Near the fuselage, an aircraft wing's 1 mm plywood skins need stiffening between ribs so that they do not bulge. The stretch runs from the inner face of the root rib, 143 mm from the centre line, to the outer face of a rib at 486 mm. Three more ribs cross it, at 240, 340 and 443 mm, and the longest free span is 100 mm.

Each stiffener supports a band of skin up to 65 mm wide, under at most 2.2 kPa. Ribs are notched to suit, and every notch weakens them, so depth is precious. Each aircraft takes eight, which makes 240 a year.

Straight-grained spruce is light and stiff along its length, and it glues well to plywood. A planed strip sawn to 343 mm needs no other work, and it runs from the root rib's inner face to the last rib's outer face, so both ends are held.

The section is 4 mm along the skin and 6 mm deep, standing on edge for stiffness. The skin brings 0.0022 × 65 = 0.14 N/mm. Over 100 mm that bends the strip with 179 N mm, and on 24 mm³ the stress is 7.5 MPa, well within what spruce carries. A 6 mm depth keeps the rib notches shallow. One plain size fits all eight places, with no left or right.

CAD program (build123d, mm):

```python
"""Root stringer, along z about its middle, which lies 314.5 from the aircraft's centre line; y = 0 is the face on the skin, y into the wing."""

from build123d import *

PLY = 6
KINK = 1320
STRIP = (4, 6)  # stringers under the skins
ROOT_RIB = 143
BOOM_S = 510
SADDLE = (48, 10)
BOOM_RIB_S = [BOOM_S + way * (SADDLE[0] + PLY) / 2 for way in (-1, 1)]
STRIP_S = {"Wing stringer": (ROOT_RIB, KINK), "Root stringer": (ROOT_RIB, BOOM_RIB_S[0] + PLY / 2), "Flap stringer": (BOOM_RIB_S[1] - PLY / 2, KINK)}
name = "Root stringer"

start, end = STRIP_S[name]
with BuildPart() as part:
    Box(*STRIP, end - start, align=(Align.CENTER, Align.MIN, Align.CENTER))

result = part.part
```
